Centre housing of a radio-control truck's steering servo, 100,000 a year. Millimetres from its upper seam's centre, z up.
- Covers meet it at z 0 (40.2x20, skirt 0.85) and z -21.4 (lip 0.8x1); 2 mm screws at x ±17.5, y ±7.4.
- Motor, x -10: 17 across, face z -3.6, boss 6.15, M1.6 threads at y ±5, pinion 3.9 across to z 0.5.
- Gear pins, 1.5 across: x -1, in a 4x1.8 bush from z -2.8; x -10, from z 1.8, inside a rotating hat bored 7.2 to z 3.8.
- First wheel, x -1: 15.3 across, z -0.85 to 0.15, lowered over its standing pin.
- Output bearing, x 10: bore 5, z 0.6 to 3.6, 190 N sideways.
- Sensor under it: 10 square, 5 deep, collar 4.6x0.6, 3 mm shaft, 1.7 screws with 4.2 heads at y ±6.55.
- Board: x 0 to 18.6, 17.1 wide, top z -18.
- Lead notch: 5.4 wide, to z -20.3.

One moulding has to hold motor, gear pins and output in line, so I use PA6-GF30: stiff, and cheap per piece at this volume. Outside and rooms have 0.5 degrees of draft.

A 1.3 mm deck divides gears from motor. Under it a ring centres the motor's boss, and the motor's screws pass through from above.

The pin at x -10 stands over the motor pinion, so a hood bridges the pinion. Its 3.3 mm radius leaves 0.3 mm to the rotating hat. I cut it back on one side so that the first wheel drops past, which leaves 0.5 mm of wall at the pin's socket there.

The output bearing slides on a 4.96 mm post, hollow for the sensor's shaft. At its shoulder 190 N x 1.5 mm bends it with 29 MPa; three ribs brace its foot.

Two pads hold the sensor square and take its screws. They stop 0.15 mm short of its back, so the heads clamp it. Small ledges locate the board.

The model, in CadQuery:

```python
"""Middle case."""

import math
import cadquery as cq

LENGTH, WIDTH, CORNER_R = 40.2, 20, 1.3  # at the upper seam, the largest section: it passes a standard servo bay, 41 x 20.5
WALL, FOOT_WALL = 1.2, 1.1  # the second at the lower seam
LONG_DRAFT = 0.5
SEAM_Z = -21.4
TAPER = -SEAM_Z * math.tan(math.radians(LONG_DRAFT))
FOOT_L = LENGTH - 2 * TAPER
FOOT_W = WIDTH - 2 * TAPER
LIP_H = 1
LIP_PLAY = 0.05
SKIRT = 0.85
REBATE_H = LIP_H + 0.1  # a seam closes before its lip bottoms
RIM_RIB_X, RIM_RIB_R, RIM_PRESS = 10, 0.5, 0.03  # ribs on the rim centre the top cover and keep it on
INSIDE_R, LEAD_IN = 0.4, 0.3
SCREW_X, SCREW_Y = 17.5, 7.4
SCREW_HOLE = 2.2
SCREW_BOSS_R = 2
OUTPUT_X = 10
CENTRE_X, OUTER_X = OUTPUT_X - 11, OUTPUT_X - 20  # gear pins; the motor stands under the outer one
DECK_Z, DECK_T, RIM = -1.2, 1.3, 1
UNDER_Z = DECK_Z - DECK_T
HOOD_R, HOOD_Z, HOOD_BORE_R, HOOD_ROOF_Z, HOOD_NOSE_R = 3.3, 3.6, 2.2, 0.8, 1.25
GEAR_ROOM = 0.35  # between a wheel's tips and the case
POST_D, POST_SHOULDER_D, POST_BORE, POST_RIB_T, POST_RIB_Z = 4.96, 6, 3.25, 1.2, 0.2
POCKET_R, PARTITION = 8.75, 1
LEDGE_XS, LEDGE_T, LEDGE_Y = (3, 13.5), 1, 7.7
FIRST_WHEEL = (0.3, 50, -0.5, 0.05)
TOPPING = 0.15  # modules off the diameter of pinions under 12 teeth, to leave a land at the tip
SMALL_CHAMFER = 0.1
PIN_D = 1.5
OUTER_PIN_Z = 1.8
BUSH_D = 4
BUSH_L = 1.8
BUSH_LEAD_IN = 0.15
BUSH_BOSS_D = BUSH_D + 2 * WALL
LOW_BUSH_Z = -2.8
LOWER_BEARING = (5, 11, 3)
LOWER_BEARING_Z = 0.6
MOTOR_Z = -3.6
MOTOR_BOSS_D = 6.15
MOTOR_SCREW_Y = 5
MOTOR_SCREW_HOLE = 1.8
MOTOR_SCREW_PAD_D = 4
POT_SIZE = 10
POT_H = 5
POT_COLLAR_D = 4.6
POT_COLLAR_H = 0.6
POT_SCREW_Y = 6.55
POT_PILOT = 1.4
POT_BOSS_W = 3.4
POT_PLAY = 0.06
POT_WASHER_D, POT_WASHER_PLAY = 4.2, 0.15  # the screws' washer heads, and their play to the side walls
POT_BACK_Z = UNDER_Z - POT_H
POT_PAD_Z = POT_BACK_Z + 0.15  # the pads stop short, so that the screws' heads bear on the potentiometer
BOARD_T = 1
BOARD_Z = -19
GROMMET_Z = -21.7
NOTCH_W = 5.4
NOTCH_H = 2.8
CORNERS = [(sx, sy) for sx in (-1, 1) for sy in (-1, 1)]


def level(z, x=0):
    return cq.Workplane("XY", origin=(x, 0, z))


def level_down(z):
    """Workplane at z that extrudes downward."""
    return cq.Workplane(cq.Plane((0, 0, z), (1, 0, 0), (0, 0, -1)))


def rounded(length, width, r, centres=((0, 0),)):
    """Sketch of a rounded rectangle at each of the centres."""
    return cq.Sketch().push(list(centres)).rect(length, width).reset().vertices().fillet(r).reset()


def cone(r1, r2, height, x, y, z):
    return cq.Workplane(obj=cq.Solid.makeCone(r1, r2, height, cq.Vector(x, y, z)))


def corner_blocks(r):
    """Four blocks that fill the case's corners, each rounded at radius r about its screw."""
    reach = 6
    centres = [(sx * (SCREW_X - r + reach), sy * (SCREW_Y - r + reach)) for sx, sy in CORNERS]
    return rounded(2 * reach, 2 * reach, r, centres)


def tip_d(gear):
    module, count, shift, _ = gear
    return module * (count + 2 + 2 * shift - (TOPPING if count < 12 else 0))


def hood_core():
    """The room of the motor pinion, which is cored through the deck and opens toward the first wheel"""
    return level(UNDER_Z, OUTER_X).circle(HOOD_BORE_R).extrude(HOOD_ROOF_Z - UNDER_Z, taper=LONG_DRAFT)


inner_l, inner_w = FOOT_L - 2 * FOOT_WALL, FOOT_W - 2 * FOOT_WALL
rim_l, rim_w = LENGTH - 2 * (SKIRT + LIP_PLAY), WIDTH - 2 * (SKIRT + LIP_PLAY)
mouth = SEAM_Z + REBATE_H
case = level_down(0).placeSketch(rounded(LENGTH, WIDTH, CORNER_R)).extrude(-SEAM_Z, taper=LONG_DRAFT)

# A rim along each side, between the top cover's screw bosses, and the gear deck inside it
rim = (
    level(0)
    .pushPoints([(0, side * (rim_w - RIM) / 2) for side in (-1, 1)])
    .rect(2 * (SCREW_X - SCREW_BOSS_R - RIM), RIM)
    .extrude(LIP_H)
    .union(
        level(0)
        .pushPoints([(side * (rim_l - RIM) / 2, 0) for side in (-1, 1)])
        .rect(RIM, 2 * (SCREW_Y - SCREW_BOSS_R - RIM))
        .extrude(LIP_H)
    )
    .faces(">Z")
    .edges()
    .chamfer(0.15)
)
inset = SKIRT - RIM_PRESS + RIM_RIB_R
rib_h = LIP_H - 0.2
rib = (
    cq.Workplane("XZ")
    .polyline([
        (0, 0),
        (RIM_RIB_R, 0),
        (RIM_RIB_R, rib_h - LEAD_IN),
        (RIM_RIB_R - SMALL_CHAMFER, rib_h),
        (0, rib_h),
    ])
    .close()
    .revolve(360, (0, 0, 0), (0, 1, 0))
    .val()
)
rib_points = [(sx * RIM_RIB_X, sy * (WIDTH / 2 - inset)) for sx, sy in CORNERS]
rib_points += [(side * (LENGTH / 2 - inset), 0) for side in (-1, 1)]
ribs = level(0).pushPoints(rib_points).eachpoint(lambda loc: rib.moved(loc))
deck = (
    level(DECK_Z)
    .rect(rim_l - 2 * RIM, rim_w - 2 * RIM)
    .extrude(-DECK_Z)
    .cut(level(DECK_Z - 1).placeSketch(corner_blocks(SCREW_BOSS_R)).extrude(-DECK_Z + 2))
    .edges("|Z and (>X or <X or >Y or <Y)")
    .fillet(INSIDE_R)
)
case = case.union(rim).union(ribs).cut(deck)

# Seat of the bottom cover's lip, motor pocket with two corners for the screws, board room
seat = level(SEAM_Z).placeSketch(rounded(FOOT_L - 2 * SKIRT, FOOT_W - 2 * SKIRT, 0.6)).extrude(mouth - SEAM_Z)
pocket = level(mouth, OUTER_X).circle(POCKET_R).extrude(UNDER_Z - mouth, taper=LONG_DRAFT)
screw_corners = (
    level(mouth)
    .placeSketch(rounded(6.4, 5.4, 0.4, [(-inner_l / 2 + 3.2, side * (inner_w / 2 - 2.7)) for side in (-1, 1)]))
    .extrude(UNDER_Z - mouth, taper=LONG_DRAFT)
)
plan = (
    rounded(inner_l / 2 - OUTER_X, inner_w, 0.65, [((OUTER_X + inner_l / 2) / 2, 0)])
    .push([(OUTER_X, 0)])
    .circle(POCKET_R + PARTITION, mode="s")
    .reset()
    .clean()
    .vertices("<X")
    .fillet(2 * INSIDE_R)
    .reset()
)
room = (
    level(mouth)
    .placeSketch(plan)
    .extrude(UNDER_Z - mouth, taper=LONG_DRAFT)
    .faces(">Z")
    .edges()
    .fillet(INSIDE_R)
)
case = (
    case.cut(seat)
    .cut(cone(POCKET_R + 0.15, POCKET_R - 0.1, 3 * LEAD_IN, OUTER_X, 0, mouth))
    .cut(pocket)
    .cut(screw_corners)
    .cut(room)
)

# Ledges of the board
ledge_h = UNDER_Z - BOARD_Z - BOARD_T
ledge_draft = 2 * ledge_h * math.tan(math.radians(LONG_DRAFT))
case = case.union(
    level_down(UNDER_Z)
    .pushPoints([(x, side * (LEDGE_Y + 0.6)) for x in LEDGE_XS for side in (-1, 1)])
    .rect(LEDGE_T - 0.2 + ledge_draft, 1.2 + ledge_draft)
    .extrude(ledge_h, taper=LONG_DRAFT)
)

# Two pads hold the potentiometer square and take its screws
pad_h = UNDER_Z - POT_PAD_Z
pad_draft = 2 * pad_h * math.tan(math.radians(LONG_DRAFT))
case = case.union(
    level_down(UNDER_Z)
    .pushPoints([(OUTPUT_X, side * (POT_SIZE / 2 + POT_PLAY + 2)) for side in (-1, 1)])
    .rect(POT_BOSS_W + pad_draft, 4 + pad_draft)
    .extrude(pad_h, taper=LONG_DRAFT)
).cut(
    level(POT_BACK_Z)
    .pushPoints([(OUTPUT_X, side * POT_SCREW_Y) for side in (-1, 1)])
    .circle(POT_PILOT / 2)
    .extrude(POT_H)
)

# A shallow flute in each side wall lets the screw's washer head pass
flute_r, flute_l = POT_WASHER_D / 2 + POT_WASHER_PLAY, POT_PAD_Z - mouth
for side in (-1, 1):
    case = case.cut(
        cone(
            flute_r + flute_l * math.tan(math.radians(LONG_DRAFT)), flute_r, flute_l,
            OUTPUT_X, side * POT_SCREW_Y, mouth,
        )
    )

# Hollow post on which the lower bearing slides, braced by three ribs
top = LOWER_BEARING_Z + LOWER_BEARING[2] - 0.1
rib_l = (rim_l - RIM) / 2 - OUTPUT_X
post = (
    cq.Workplane("XZ", origin=(OUTPUT_X, 0, 0))
    .polyline([
        (0, DECK_Z),
        (POST_D / 2, DECK_Z),
        (POST_D / 2, top - LEAD_IN),
        (POST_D / 2 - 0.15, top),
        (0, top),
    ])
    .close()
    .revolve(360, (0, 0, 0), (0, 1, 0))
)
case = (
    case.union(
        level(DECK_Z, OUTPUT_X).rect(POST_RIB_T, rim_w - RIM).extrude(POST_RIB_Z - DECK_Z, taper=LONG_DRAFT)
    )
    .union(
        level(DECK_Z, OUTPUT_X + rib_l / 2).rect(rib_l, POST_RIB_T).extrude(POST_RIB_Z - DECK_Z, taper=LONG_DRAFT)
    )
    .union(level(DECK_Z, OUTPUT_X).circle(POST_SHOULDER_D / 2).extrude(LOWER_BEARING_Z - DECK_Z))
    .union(post)
    .cut(level(UNDER_Z, OUTPUT_X).circle(POST_BORE / 2).extrude(top - UNDER_Z, taper=LONG_DRAFT))
    .cut(level(UNDER_Z, OUTPUT_X).circle(POT_COLLAR_D / 2 + 0.025).extrude(POT_COLLAR_H))
)

# Boss of the centre pin's bush
case = (
    case.union(level(MOTOR_Z, CENTRE_X).circle(BUSH_BOSS_D / 2).extrude(LOW_BUSH_Z + BUSH_L - MOTOR_Z))
    .cut(level(LOW_BUSH_Z, CENTRE_X).circle(BUSH_D / 2).extrude(BUSH_L))
    .cut(
        cone(
            BUSH_D / 2, BUSH_D / 2 + BUSH_LEAD_IN, BUSH_LEAD_IN,
            CENTRE_X, 0, LOW_BUSH_Z + BUSH_L - BUSH_LEAD_IN,
        )
    )
)

# Ring that centres the motor by its boss, with a pad for each of its screws
motor_screws = [(0, -MOTOR_SCREW_Y), (0, MOTOR_SCREW_Y)]
ring = (
    level(MOTOR_Z, OUTER_X)
    .circle(MOTOR_BOSS_D / 2 + WALL)
    .extrude(UNDER_Z - MOTOR_Z)
    .union(
        level(MOTOR_Z, OUTER_X)
        .pushPoints(motor_screws)
        .circle(MOTOR_SCREW_PAD_D / 2)
        .extrude(UNDER_Z - MOTOR_Z)
    )
    .cut(level(MOTOR_Z, OUTER_X).circle(MOTOR_BOSS_D / 2 + 0.025).extrude(UNDER_Z - MOTOR_Z))
)
case = (
    case.union(ring)
    .cut(cone(MOTOR_BOSS_D / 2 + LEAD_IN, MOTOR_BOSS_D / 2, LEAD_IN, OUTER_X, 0, MOTOR_Z))
    .cut(
        level(MOTOR_Z, OUTER_X)
        .pushPoints(motor_screws)
        .circle(MOTOR_SCREW_HOLE / 2)
        .extrude(DECK_Z - MOTOR_Z)
    )
)

# Hood over the motor pinion, with the outer pin's socket on top; it is cut back so that the first wheel drops straight past it
hood = (
    cq.Sketch()
    .push([(OUTER_X, 0)])
    .circle(HOOD_R)
    .reset()
    .push([(CENTRE_X, 0)])
    .circle(tip_d(FIRST_WHEEL) / 2 + GEAR_ROOM, mode="s")
    .reset()
)
case = (
    case.union(level(DECK_Z).placeSketch(hood).extrude(HOOD_Z - DECK_Z, taper=LONG_DRAFT))
    .union(level(HOOD_ROOF_Z, OUTER_X).circle(HOOD_NOSE_R).extrude(HOOD_Z - HOOD_ROOF_Z))
    .cut(hood_core())
    .cut(level(OUTER_PIN_Z, OUTER_X).circle(PIN_D / 2).extrude(HOOD_Z - OUTER_PIN_Z))
    .cut(cone(PIN_D / 2, PIN_D / 2 + SMALL_CHAMFER, 0.2, OUTER_X, 0, HOOD_Z - 0.2))
)

# Screw holes, and the upper part of the grommet's notch
case = case.cut(
    level(UNDER_Z - 0.5)
    .rarray(2 * SCREW_X, 2 * SCREW_Y, 2, 2)
    .circle(SCREW_HOLE / 2)
    .extrude(-UNDER_Z + 0.5)
).cut(level(GROMMET_Z, FOOT_L / 2).box(4 * WALL, NOTCH_W, NOTCH_H))

result = case
```
